A battery cart is charged through a 230 V inlet that points upward under a hatch, and this piece holds the inlet on the cart's earthed steel end plate. The inlet's axis stands 120 mm in front of that plate, and its seat is 658 mm above the floor. Its flange is 66 mm across the cart, 98 mm fore and aft and 4 mm thick, with four holes for M5 x 12 screws, 50 apart across and 84 fore and aft. Below 640 mm the space belongs to the charger's plugs. Someone pushing a plug home may lean on it with 200 N. One is needed per cart, ten a year.

A flat cantilever is enough, so this is a plate of S235, 70 wide and 172 long, laser-cut and welded by its rear edge to the end plate. It reaches 52 mm past the inlet's axis, just beyond the flange.

The thickness of 8 mm follows from the screws: an M5 x 12 through the 4 mm flange leaves 8 mm of thread, so the four holes are tapped straight into the plate and no nuts have to be held from below. Strength is no issue. 200 N at 120 mm is 24 N m, or 32 MPa at the weld. The underside lies at 650, clear of the charger's space. The two free corners are rounded by 8 mm.

The model, in build123d:

```python
"""Inlet shelf. Welded to the end plate, toward +y; its origin is under the middle of the mains inlet."""

from build123d import *

SIDES = (1, -1)  # left, right
CUT = Mode.SUBTRACT
PLATE_T = 8
INLET_D = 120
INLET_EARS = (50, 84)


def ears(pitch, centre=(0, 0)):
    """The two or four fixing holes of a unit."""
    return sorted({(centre[0] + a * pitch[0] / 2, centre[1] + b * pitch[1] / 2) for a in SIDES for b in SIDES})


with BuildPart() as shelf:
    with BuildSketch() as outline:
        with Locations((0, INLET_D)):
            Rectangle(70, INLET_D + 52, align=(Align.CENTER, Align.MAX))
        fillet(outline.vertices().group_by(Axis.Y)[0], 8)
        with Locations(*ears(INLET_EARS)):
            Circle(5 / 2, mode=CUT)
    extrude(amount=-PLATE_T)

result = shelf.part
```
